Customers fit their own monitor into the recess of a console's hood. Until they do, the recess stands open, and nobody must be able to reach the wiring through it.

All heights run up the hood's face from the desk, depths back from its front.
- Inside, the hood is 509 mm wide. The front plate's back is at depth 1.5, the removable back plate's inner face at 88.5.
- The monitor's back is at depth 72. Its two lower M4 screws are 100 mm apart, at height 151 or 212 depending on the monitor.
- The window in the front plate starts at height 139. Push-buttons with their nuts reach up to 103.
- The monitor's leads must get down to the cabinet, through a 32 mm hole 150 mm right of centre. Its membrane grommet stays closed until it is cut for them.
- Monitor: up to 4 kg. 300 a year.

One sheet can both hold the monitor and shut off the wiring, if it is bent into a Z. It is 1.5 mm DC01, laser-cut, bent, welded to the hood's sides and powder-coated.

The wall stands at depth 72, from height 118 to 238. At its foot a sill runs forward to the front plate. It lies below the window and above the buttons, so no hand gets down to them. At its top a ledge runs 16 mm back and stops 0.5 mm short of the back plate, which can still be taken off.

Two pairs of slots, 9 × 5 mm, take the M4 screws at either height; their length allows for scatter across. The sill has the 32 mm hole for the leads.

Four kilograms across the 509 mm span give at most 39 × 509 / 4 = 5 N·m. The wall on edge offers 1.5 × 120² / 6 = 3,600 mm³, so the stress from this is below 2 MPa. The monitor also hangs in front of the wall, with its centre of mass about 35 mm out, and bends the sheet flat: 39 × 35 = 1,365 N·mm. If only the 100 mm between the screws carried that, with 100 × 1.5² / 6 = 37.5 mm³, the stress would be 36 MPa. DC01 yields at 140 MPa or more, so the wall holds.

The model, in FreeCAD:

```python
"""Monitor mount. Its sill and ledge shut the open recess off from the buttons and the cabinet.
x runs across from the hood's middle, y up its face from height 118, z forward from depth 72."""

import FreeCAD as App
import Part
from FreeCAD import Vector

SHEET = 1.5
GROMMET_D = 32
HATCH_GAP = 0.5
DOOR_HALF = 256
SCREEN_DEEP = 90
VESA_DEEP, VESA_LOW, VESA_TOP, VESA_HOLES = 72, 118, 238, [(x, y) for x in (-50, 50) for y in (151, 212)]
SILL_PORT = (150, VESA_DEEP / 2)  # for the monitor's leads


def rounded(shape, corners, radius):
    """Fillets the edges along x that pass through corners (y, z)."""
    edges = [e for e in shape.Edges
             if e.BoundBox.XLength > 1
             and any((e.CenterOfMass - Vector(0, y, z)).Length < 0.01 for y, z in corners)]
    return shape.makeFillet(radius, edges)


def slot(x, y, z, length, width, thick):
    """A slot along x, centred on x and y, that rises from z."""
    r = width / 2
    h = length / 2 - r
    a, b = Vector(x - h, y - r, z), Vector(x + h, y - r, z)
    c, d = Vector(x + h, y + r, z), Vector(x - h, y + r, z)
    wire = Part.Wire([
        Part.LineSegment(a, b).toShape(),
        Part.Arc(b, Vector(x + h + r, y, z), c).toShape(),
        Part.LineSegment(c, d).toShape(),
        Part.Arc(d, Vector(x - h - r, y, z), a).toShape(),
    ])
    return Part.Face(wire).extrude(Vector(0, 0, thick))


DESK_HALF = DOOR_HALF - SHEET

high, ledge = VESA_TOP - VESA_LOW, SCREEN_DEEP - VESA_DEEP - SHEET - HATCH_GAP

# section of the bent sheet, in y and z
section = [
    (high, -ledge), (high, 0), (0, 0), (0, VESA_DEEP - SHEET),
    (-SHEET, VESA_DEEP - SHEET), (-SHEET, -SHEET), (high - SHEET, -SHEET), (high - SHEET, -ledge),
]
profile = Part.makePolygon([Vector(-DESK_HALF, y, z) for y, z in section + section[:1]])
mount = Part.Face(profile).extrude(Vector(2 * DESK_HALF, 0, 0))
mount = rounded(mount, [(0, 0), (high - SHEET, -SHEET)], SHEET)  # inside of the bends
mount = rounded(mount, [(high, 0), (-SHEET, -SHEET)], 2 * SHEET)  # outside of the bends

# two heights for the lower pair of a monitor's M4 screws, 100 apart as in VESA MIS-D
cuts = [slot(x, y - VESA_LOW, -SHEET, 9, 5, SHEET) for x, y in VESA_HOLES]
cuts.append(Part.makeCylinder(GROMMET_D / 2, SHEET, Vector(SILL_PORT[0], 0, SILL_PORT[1]), Vector(0, -1, 0)))
mount = mount.cut(cuts)

result = mount
Part.show(result)
```
